Design the end connection for the side branch of a high-vacuum valve. From its sealing face backwards it must be a KF25 flange to ISO 2861: Ø40, rim 3 mm, back at 15°, recess Ø26.2 × 2.5 mm for a centring ring. The branch is a tube of Ø25.4 outside and Ø22.1 inside, on the same axis, whose end lies 3.5 mm behind the sealing face; the joint is welded from the inside. The valve's body begins 29 mm behind the face, and a clamp has to fit between. The inside sees vacuum to 1.3×10⁻⁸ mbar and mildly corrosive gas, with baking to 150 °C; 3,000 are needed a year.

The joint must be weldable from inside and keep the flange square to its tube. A socket does both. It is Ø25.6, so the tube has 0.1 mm all round, and it holds the tube over 8.5 mm of length.

The socket stops 3.5 mm behind the face. This leaves 1 mm of metal between its floor and the recess for the centring ring, and the weld joins that web to the tube's end. The bore is 22.1 mm, flush with the tube.

Outside, a Ø29 hub gives the socket a 1.7 mm wall. It ends 12 mm from the face, which leaves 17 mm to the body for the clamp. A 1 mm radius joins the hub to the clamping cone.

The part is 304, turned from bar. The sealing face is turned last, so its marks run round the axis and not across the seal.

CAD program (CadQuery, mm):

```python
"""Side flange."""

from math import radians, tan
import cadquery as cq

EDGE = 0.3
SLIP = 0.1  # gap all round the tube in its socket
KF_D, KF_RIM, KF_TAPER = 40, 3, 15
KF_RECESS_D, KF_RECESS = 26.2, 2.5
TUBE_D, BORE = 25.4, 22.1
HUB_D, HUB_L = 29, 12
TUBE_STOP = 3.5  # from the side flange's face to its tube
NECK_R = 1


def kf_back(d):
    """Height of a KF flange's clamping cone at diameter d."""
    return KF_RIM + (KF_D - d) / 2 * tan(radians(KF_TAPER))


def kf_flange(neck_d, length):
    """KF25 flange to ISO 2861 with its neck; the sealing face is at z = 0."""
    return (
        cq.Workplane("XZ")
        .polyline([(BORE / 2, 0), (KF_D / 2, 0), (KF_D / 2, KF_RIM), (neck_d / 2, kf_back(neck_d)),
                   (neck_d / 2, length), (BORE / 2, length)])
        .close()
        .revolve(360, (0, 0), (0, 1))
        .cut(cq.Workplane("XY").circle(KF_RECESS_D / 2).extrude(KF_RECESS))  # takes the centring ring
        .edges(cq.selectors.NearestToPointSelector((0, 0, kf_back(neck_d))))
        .fillet(NECK_R)
        .faces("<Z").edges().chamfer(EDGE)
    )


socket_d = TUBE_D + 2 * SLIP
socket = cq.Workplane("XY", origin=(0, 0, TUBE_STOP)).circle(socket_d / 2).extrude(HUB_L - TUBE_STOP)
flange = kf_flange(HUB_D, HUB_L).cut(socket).faces(">Z").edges().chamfer(EDGE)

result = flange
```
